The last gear of a servo drives its lever and turns its angle sensor. Heights run up its axis from the lower bearing's underside.
- Bearings 6×12×3 at z 0–3 and 9.4–12.4. A fixed post holds the lower inner ring; the cover holds the upper outer ring.
- Pinion 11 mm away: module 0.4, 12 teeth, 20°, shift +0.35, z 1.8–6.4. Above it a Ø14.8 wheel fills z 6.4–8.9.
- O-ring 6×0.8 at z 12.4–13.4.
- Lever: 25 serrations, Ø5.9 over 5.3, 4 long, ending at z 18.5; M3 screw enters 4.7.
- Sensor coupling, z 3–5.4: Ø4.84 with a Ø2.64 lobe 1.8 off axis.
- Stop pin Ø2×5 at radius 6.5, in line with the lobe; its track fills z 6.4–9.4.
- Ratio 43:12. Stall 1.96 N m with up to 160 N sideways at z 20.6.
- The shop has no spline rolls. 5,000 a year.

At stall the teeth carry 1.96 / 0.0086 = 228 N, so I use 16MnCr5: turned from both ends, hobbed, case-hardened at the wheel and ground. Wheel, shaft and spline are one piece, with no joint to slip.

The wheel has 43 teeth, shifted −0.35 to keep the 11 mm centres, and a 4 mm face at z 1.9 to 5.9. That leaves 0.5 mm under the neighbouring wheel. The shaft beside that wheel is 6.8 mm and clears it by 0.2 mm.

A 14.2 mm skirt holds the lower bearing's outer ring, with 1.1 mm of wall. Above it a lobed pocket takes the coupling in one position only.

The weakest section in torsion is the 5.2 mm run-out neck under the spline, bored for M3: 80 MPa in shear at stall, while 160 N on the lever bends it to 92 MPa. The serrations are milled, for want of rolls. The stop pin's hole is 2.05 mm, for bonding.

The part in FreeCAD (millimetres):

```python
"""Output gear. Wheel, shaft and spline in one; the skirt's end is z = 0."""

import math
import FreeCAD as App
import Part
from FreeCAD import Vector


class Gear:
    """Involute teeth; shift is in modules, and backlash comes off each tooth."""

    def __init__(self, module, teeth, shift, backlash):
        self.module = module
        self.teeth = teeth
        self.shift = shift
        self.backlash = backlash

    @property
    def tip(self):
        return self.module * (self.teeth + 2 + 2 * self.shift)

    @property
    def root(self):
        return self.module * (self.teeth - 2.5 + 2 * self.shift)


PRESSURE_ANGLE, SHIFT = 20, 0.35
SLOW_BACKLASH = 0.008
OUTPUT_WHEEL = Gear(0.4, 43, -SHIFT, SLOW_BACKLASH)
LEAD_IN = 0.3
EDGE = 0.2
CEILING_Z = 33.8
BEARING_BORE = 6
BEARING_D = 12
BEARING_W = 3
BEARING_LIP_D = 10.2
LOWER_BEARING_Z, UPPER_BEARING_Z, END_FLOAT, RELIEF_H = 24.4, CEILING_Z, 0.1, 0.2
SHOULDER_Z = UPPER_BEARING_Z - END_FLOAT
SEAT_D = BEARING_D - 0.01
JOURNAL_D = BEARING_BORE - 0.01
SHOULDER_D = 6.8
SKIRT_D, OUTPUT_WHEEL_Z, OUTPUT_FACE, ROOT_R = 14.2, 26.3, 4, 0.3  # its face lies 0.5 under the third wheel
STOP_R = 6.5
STOP_PIN_DEPTH = 2.5
STOP_HOLE_D = 2.05
POCKET_D, LOBE_D, LOBE_Y, POCKET_DEPTH = 4.8, 2.6, 1.8, 2.2
SPLINE_TEETH, SPLINE_D, SPLINE_ROOT_D, SPLINE_L, SPLINE_TOP = 25, 5.9, 5.3, 4, 42.9
SPLINE_DEPTH = (SPLINE_D - SPLINE_ROOT_D) / 2  # 90 deg serrations, milled for want of spline rolls or so fine a hob
NECK_D, NECK_L = 5.2, 1  # run-out under the spline
M3 = 3
M3_PITCH = 0.5
M3_THREAD_DEPTH = 5.8
M3_DRILL_DEPTH = 7.3
Z_AXIS = Vector(0, 0, 1)


def polar(radius, angle):
    return Vector(radius * math.cos(angle), radius * math.sin(angle), 0)


def circles_at(part, z, diameter):
    return [
        e for e in part.Edges
        if isinstance(e.Curve, Part.Circle)
        and abs(e.Curve.Center.z - z) < 1e-4
        and abs(2 * e.Curve.Radius - diameter) < 1e-4
    ]


def pocket_outline():
    """The coupling's pocket: round on the axis, with one lobe toward +y."""
    body, lobe = POCKET_D / 2, LOBE_D / 2
    flank = math.asin((body - lobe) / LOBE_Y)
    b, l = polar(body, flank), polar(lobe, flank)
    body_left, body_right = Vector(-b.x, b.y, 0), Vector(b.x, b.y, 0)
    lobe_left, lobe_right = Vector(-l.x, LOBE_Y + l.y, 0), Vector(l.x, LOBE_Y + l.y, 0)
    edges = [
        Part.Arc(body_left, Vector(0, -body, 0), body_right).toShape(),
        Part.LineSegment(body_right, lobe_right).toShape(),
        Part.Arc(lobe_right, Vector(0, LOBE_Y + lobe, 0), lobe_left).toShape(),
        Part.LineSegment(lobe_left, body_left).toShape(),
    ]
    return Part.Face(Part.Wire(edges))


def half_tooth(gear, radius):
    """Half the angle that a tooth takes at this radius."""
    pressure, pitch = math.radians(PRESSURE_ANGLE), gear.module * gear.teeth / 2
    thick = gear.module * (math.pi / 2 + 2 * gear.shift * math.tan(pressure)) - gear.backlash
    roll = math.acos(min(1, pitch * math.cos(pressure) / radius))
    return thick / (2 * pitch) + math.tan(pressure) - pressure - math.tan(roll) + roll


def spline_edge(points):
    curve = Part.BSplineCurve()
    curve.interpolate(points)
    return curve.toShape()


def teeth_outline(gear):
    """All teeth, the first on +x; they run a little past the tip circle, which the blank gives."""
    root, tip, step = gear.root / 2, gear.tip / 2 + 0.03 * gear.module, math.tau / gear.teeth
    radii = [root + (tip - root) * k / 5 for k in range(6)]
    edges = []
    for k in range(gear.teeth):
        rise, fall = [[polar(r, k * step + side * half_tooth(gear, r)) for r in radii] for side in (-1, 1)]
        edges += [
            spline_edge(rise),
            Part.LineSegment(rise[-1], fall[-1]).toShape(),
            spline_edge(fall[::-1]),
            Part.LineSegment(fall[0], polar(root, (k + 1) * step - half_tooth(gear, root))).toShape(),
        ]
    return Part.Face(Part.Wire(edges))


def tooth_gaps(gear, width):
    blank = Part.makeCylinder(gear.tip / 2 + 1, width)
    return blank.cut(teeth_outline(gear).extrude(Vector(0, 0, width)))


def tapped_hole(size, pitch, thread, drilled):
    """A blind tapped hole from the origin down -z, with the drill's point."""
    core = (size - pitch) / 2
    profile = Part.makePolygon([
        Vector(0, 0, 0),
        Vector(size / 2, 0, 0),
        Vector(size / 2, 0, -thread),
        Vector(core, 0, -thread),
        Vector(core, 0, -drilled),
        Vector(0, 0, -drilled - core / math.tan(math.radians(70))),
        Vector(0, 0, 0),
    ])
    return Part.Face(profile).revolve(Vector(0, 0, 0), Z_AXIS, 360)


wheel_z, journal_z, top = [z - LOWER_BEARING_Z for z in (OUTPUT_WHEEL_Z, SHOULDER_Z, SPLINE_TOP)]
steps = [
    Part.makeCylinder(diameter / 2, end - start, Vector(0, 0, start))
    for diameter, start, end in (
        (SKIRT_D, 0, wheel_z),
        (OUTPUT_WHEEL.tip, wheel_z, wheel_z + OUTPUT_FACE),
        (SHOULDER_D, wheel_z + OUTPUT_FACE, journal_z),
        (JOURNAL_D, journal_z, top - SPLINE_L - NECK_L),
        (NECK_D, top - SPLINE_L - NECK_L, top - SPLINE_L),
        (SPLINE_D, top - SPLINE_L, top),
    )
]
gear = steps[0].multiFuse(steps[1:]).removeSplitter()
# the seams go to -x, where both the wheel and the spline have a gap
gear = gear.rotated(Vector(0, 0, 0), Z_AXIS, 180)
gear = gear.makeChamfer(EDGE, circles_at(gear, top, SPLINE_D) + circles_at(gear, top - SPLINE_L - NECK_L, JOURNAL_D))
gear = gear.makeFillet(ROOT_R, circles_at(gear, wheel_z + OUTPUT_FACE, SHOULDER_D))

# seat of the lower bearing, relief for its inner ring, pocket for the coupling
gear = gear.cut(Part.makeCylinder(SEAT_D / 2, BEARING_W))
gear = gear.makeChamfer(LEAD_IN, circles_at(gear, 0, SEAT_D))
gear = gear.cut(Part.makeCylinder(BEARING_LIP_D / 2, BEARING_W + RELIEF_H))
pocket = pocket_outline().extrude(Vector(0, 0, POCKET_DEPTH))
pocket.translate(Vector(0, 0, BEARING_W + RELIEF_H))
gear = gear.cut(pocket)
pocket_rim = [
    e for e in gear.Edges
    if abs(e.CenterOfMass.z - BEARING_W - RELIEF_H) < 1e-4 and e.Length < math.pi * POCKET_D
]
gear = gear.makeChamfer(EDGE, pocket_rim)

gear = gear.cut(Part.makeCylinder(STOP_HOLE_D / 2, STOP_PIN_DEPTH, Vector(0, STOP_R, wheel_z + OUTPUT_FACE - STOP_PIN_DEPTH)))

hole = tapped_hole(M3, M3_PITCH, M3_THREAD_DEPTH, M3_DRILL_DEPTH)
hole.translate(Vector(0, 0, top))
gear = gear.cut(hole)

gaps = tooth_gaps(OUTPUT_WHEEL, OUTPUT_FACE)
gaps.translate(Vector(0, 0, wheel_z))
gear = gear.cut(gaps)

root, depth = SPLINE_ROOT_D / 2, SPLINE_DEPTH + 0.05  # the cutter runs a little past the spline's tips
groove = Part.Face(Part.makePolygon([
    Vector(root, 0, top - SPLINE_L),
    Vector(root + depth, -depth, top - SPLINE_L),
    Vector(root + depth, depth, top - SPLINE_L),
    Vector(root, 0, top - SPLINE_L),
])).extrude(Vector(0, 0, SPLINE_L))
grooves = [groove.rotated(Vector(0, 0, 0), Z_AXIS, (k + 0.5) * 360 / SPLINE_TEETH) for k in range(SPLINE_TEETH)]
gear = gear.cut(grooves)

result = gear.removeSplitter()
Part.show(result)
```
